- The undriven one of two parallel forearm bars on a small robot. It carries the claw's right side and stops the claw from twisting.
- Pivots: M3 screws at elbow and wrist, 80 mm apart, on which it turns freely.
- Sideways it has 3.15 mm of room at the elbow, between the upper arm's beam and a levelling plate.
- In its own plane runs a parallel link 7.5 mm wide. The two centre lines close to 9 mm when the forearm points straight down.
- Load: up to about 20 N along its length and 2 N across the wrist, when a stalled servo presses the claw's tips down.
- Slack at the pivots tilts the claw, which must stay level within 5°.
- Make 2,000 a year, cheaply.

Load hardly matters here: 20 N over the net section at a hole, 5.9 × 3 mm, is about 1 MPa. Room and slack set the sizes.

The neighbouring link takes 3.75 mm of the 9 mm between centre lines. A forearm 9 mm wide takes 4.5 mm and leaves 0.75 mm. It also leaves almost 3 mm of wall round each hole, enough for careless hands.

Sheet of 3 mm fits the sideways room with 0.15 mm of play. Real sheet scatters by 0.1 mm or more, so the play is set at assembly, by backing off the elbow screw that holds the levelling plate. Acrylic, laser cut, needs no further work: the bar has round ends and two holes.

Both holes are 3.1 mm. An M3 screw measures up to 2.98 mm over its crests, so the bar turns freely with little slack. The usual 3.2 mm clearance hole would add to the claw's tilt.

CAD program (CadQuery, mm):

```python
"""Right forearm."""

import cadquery as cq

SHEET = 3
PIVOT_D = 3.1  # turns on an M3 screw, 2.87 to 2.98 over its crests; more play would tilt the claw further
LINK = 80
FOREARM_W = 9


result = (
    cq.Workplane("XY")
    .center(LINK / 2, 0)
    .slot2D(LINK + FOREARM_W, FOREARM_W)
    .pushPoints([(-LINK / 2, 0), (LINK / 2, 0)])
    .circle(PIVOT_D / 2)
    .extrude(SHEET)
)
```
